The bell is the rotating top of an outrunner motor on a quadcopter. It joins the magnet ring to the shaft and drives the propeller with up to 0.37 N m.

Interfaces, with heights above the arm in mm:
- Shaft: a seat of 5.53 diameter above a shoulder at 19.6.
- Steel ring: bore 30.5, outside 33.2, top at 18.8. It is bonded on and must run true, as the air gap is 0.2.
- Fourteen magnets inside the ring, about 5.3 wide, with their tops at 17.4. They need even spacing while the adhesive sets.
- Windings below: up to 19.1 high, within a radius of 13.1.
- Stator core, which stands still inside the magnets: 28 in diameter, with its top at 17.4.
- Propeller: a glass-filled nylon hub of 14 diameter, seated at 23.8 and clamped by a nut. It must not slip.

The windings need air. Keep the mass low; 20,000 a year.

Running true matters most, so bore, spigot and seat are turned from bar, and the openings are milled afterwards. 7075-T6 keeps it light and strong.

The spigot is 30.48 mm, which leaves the ring 0.02 mm of play. Fourteen notches, 5.6 mm wide and 1 mm deep in the spigot's lower edge, take the magnets' tops, and the ribs between them set the spacing.

Six spokes, 2.2 mm wide, leave large windows for air. They grow from about 1.3 mm thick at the rim to 3.5 mm at the hub. Each carries 0.37 N m / 14.2 mm / 6 = 4.3 N, which bends it to 30 MPa at most. The flat underside at 19.6 mm clears the windings by 0.5 mm.

A smooth seat would rely on friction alone. This one, 13 mm across, has 36 radial teeth, up to 0.48 mm deep, which bed into the nylon under the nut and carry the torque.

CAD program (CadQuery, mm):

```python
"""Motor bell."""

import math
import cadquery as cq

CORNER_R = 1.1
STATOR_H = 10
STATOR_Z = 7.4
SPIGOT_PLAY = 0.02
LEAD_IN = 0.3
POLES = 14
MAGNET_SLOT_W = 5.6
BELL_D = 33.2
RING_ID = 30.5
RING_TOP = 18.8
SPIGOT_ID, SPIGOT_Z, CEILING_Z, RIM_Z, RIM_ID, RIM_BREAK, SEAT_Z, SEAT_D, SEAT_H = 28.8, 16.4, 19.6, 20.6, 30.4, 0.6, 23.8, 13, 0.5
SEAT_TEETH, SEAT_CREST = 36, 0.16  # radial teeth that bed into the propeller's hub, and their crests' share of the pitch
SPOKES = 6
SPOKE_W = 2.2
WINDOW_ID = 14
WINDOW_OD = 28.4
BELL_BORE = 5.5


def bell_windows():
    spokes = (
        cq.Workplane()
        .polarArray((WINDOW_ID + WINDOW_OD) / 4, 0, 360, SPOKES)
        .rect((WINDOW_OD - WINDOW_ID) / 2 + 2, SPOKE_W)
        .extrude(SEAT_Z)
    )
    return (
        cq.Workplane()
        .circle(WINDOW_OD / 2)
        .circle(WINDOW_ID / 2)
        .extrude(SEAT_Z)
        .cut(spokes)
        .edges("|Z")
        .fillet(CORNER_R)
    )


def seat_groove_depth(r):
    """The square V between two of the seat's teeth deepens outward with their pitch."""
    return (1 - SEAT_CREST) * math.pi * r / SEAT_TEETH


def groove_section(r):
    half = seat_groove_depth(r) + 0.02
    return [(0, SEAT_Z - seat_groove_depth(r)), (half, SEAT_Z + 0.02), (-half, SEAT_Z + 0.02)]


inner, outer = BELL_BORE / 2 - 0.3, SEAT_D / 2 + 0.1
groove = (
    cq.Workplane("YZ")
    .workplane(offset=inner)
    .polyline(groove_section(inner))
    .close()
    .workplane(offset=outer - inner)
    .polyline(groove_section(outer))
    .close()
    .loft(ruled=True)
)
grooves = (
    cq.Workplane()
    .polarArray(0, 180 / SEAT_TEETH, 360, SEAT_TEETH)
    .eachpoint(lambda loc: groove.val().moved(loc))
)

r, spigot, bore, c = BELL_D / 2, (RING_ID - SPIGOT_PLAY) / 2, BELL_BORE / 2, LEAD_IN

# the ribs that stay between these slots space the magnets
magnet_slots = (
    cq.Workplane(origin=(0, 0, STATOR_Z))
    .polarArray(spigot, 0, 360, POLES)
    .rect(MAGNET_SLOT_W, MAGNET_SLOT_W)
    .extrude(STATOR_H)
)

bell = (
    cq.Workplane("XZ")
    .polyline([
        (bore + c, CEILING_Z), (SPIGOT_ID / 2, CEILING_Z), (SPIGOT_ID / 2, SPIGOT_Z), (spigot - c, SPIGOT_Z), (spigot, SPIGOT_Z + c), (spigot, RING_TOP),
        (r, RING_TOP), (r, RIM_Z - RIM_BREAK), (r - RIM_BREAK, RIM_Z), (RIM_ID / 2, RIM_Z), (SEAT_D / 2, SEAT_Z - SEAT_H), (SEAT_D / 2, SEAT_Z), (bore, SEAT_Z),
        (bore, CEILING_Z + c),
    ])
    .close()
    .revolve(360, (0, 0, 0), (0, 1, 0))
    .cut(bell_windows())
    .cut(grooves)
    .cut(magnet_slots)
)

result = bell
```
